Two leg links of a walking robot meet at one ball joint on the foot. This piece is the joint's moving half. Distances run from the ball's centre along the links' common pivot axis, the same to both sides.

- It turns in a plastic seat, 18 mm spherical, whose mouth is 16.8 mm across at 4 mm. The housing's opening is 20 mm across at 6 mm.
- It must swing 40° every way.
- On each side two link ends rock on bushes of 8 mm bore. The outermost bush face is at 26.55 mm. The bushes must stay free when everything is tightened.
- An M6 locknut on a 1.6 mm washer retains them.
- Worst load: 830 N across the axis at 23.8 mm.
- Six a year, used indoors.

The neck beside the ball is the critical place. At 40° of swing the edge of the housing's opening comes within 3.80 mm of the pivot axis. A full 8 mm stub would touch it, so I neck the stub to 7.5 mm, which just clears, and taper it back to size from 11.1 mm outwards.

The load bends that neck with 830 × 15 = 12.4 N m. Divided by a modulus of 41.4 mm³ that is 300 MPa, more than 6061 aluminium stands. I use quenched and tempered 42CrMo4, which yields at about 750 MPa, and put a 1 mm fillet where neck meets ball.

The ball is 17.94 mm, for running play in its seat. The stubs end in a shoulder at 26.6 mm, so the nuts tighten on steel and leave the bushes 0.05 mm free. M6 threads run out to 36 mm, for the thin M6 locknut with a plastic ring. It is 6 mm high, so on the washer at 28.2 mm it ends at 34.2 mm and leaves 1.8 mm of the stub showing. A full-height one, up to 8 mm high, would end at 36.2 mm, and no thread would stand out past the ring that locks it.

Ball and stubs are one piece, turned from each end up to the equator and nickel-plated.

The model, in build123d:

```python
"""Ball."""

from build123d import *

LEAD_IN = 0.4
LEG_IN = 12.5
LEG_T = 6
PIVOT_BORE = 8
PIVOT_FLANGE_T = 1
PIVOT_PLAY, PIVOT_END_PLAY = 0.03, 0.05
SIDE_Y = LEG_IN + LEG_T + PIVOT_FLANGE_T + PIVOT_END_PLAY
BALL_D = 18
BALL_NECK = 7.5
STUB_END = 36  # 1.8 past a thin M6 locknut, 6 high, on its washer
STUB_SCREW = 6
NECK_R, NECK_END, NECK_TAPER = 1, 11.1, 1.2  # the neck clears the housing at the full swing
BALL_PLAY = 0.06


def outline(points, plane=Plane.XY, radius=0):
    """A polygon on a plane, with its corners rounded if a radius is given."""
    area = sum(a[0] * b[1] - a[1] * b[0] for a, b in zip(points, [*points[1:], points[0]]))
    with BuildSketch(plane) as shape:
        Polygon(*(points if area > 0 else points[::-1]), align=None)
        if radius:
            fillet(shape.vertices(), radius)
    return shape.sketch


def half_section(*points):
    """(radius, z) corners of a piece that is revolved about z."""
    return outline(points, Plane.XZ)


BALL_SHOULDER = SIDE_Y + LEG_T + PIVOT_FLANGE_T + PIVOT_END_PLAY  # the nuts tighten on it, and leave the yokes free
BALL_R, STUB_D = (BALL_D - BALL_PLAY) / 2, PIVOT_BORE - PIVOT_PLAY

half = [(BALL_NECK / 2, NECK_END), (STUB_D / 2, NECK_END + NECK_TAPER), (STUB_D / 2, BALL_SHOULDER - LEAD_IN / 2), (STUB_D / 2 - LEAD_IN / 2, BALL_SHOULDER),
        (STUB_SCREW / 2, BALL_SHOULDER), (STUB_SCREW / 2, STUB_END - 0.7), (STUB_SCREW / 2 - 0.7, STUB_END), (0, STUB_END)]
with BuildPart() as ball:
    revolve(half_section(*half, *[(r, -z) for r, z in half[::-1]]), Axis.Z)
    Sphere(BALL_R)
    fillet([edge for edge in ball.edges().filter_by(GeomType.CIRCLE) if abs(edge.radius - BALL_NECK / 2) < 0.01 and abs(edge.arc_center.Z) < BALL_R], NECK_R)

result = ball.part
```
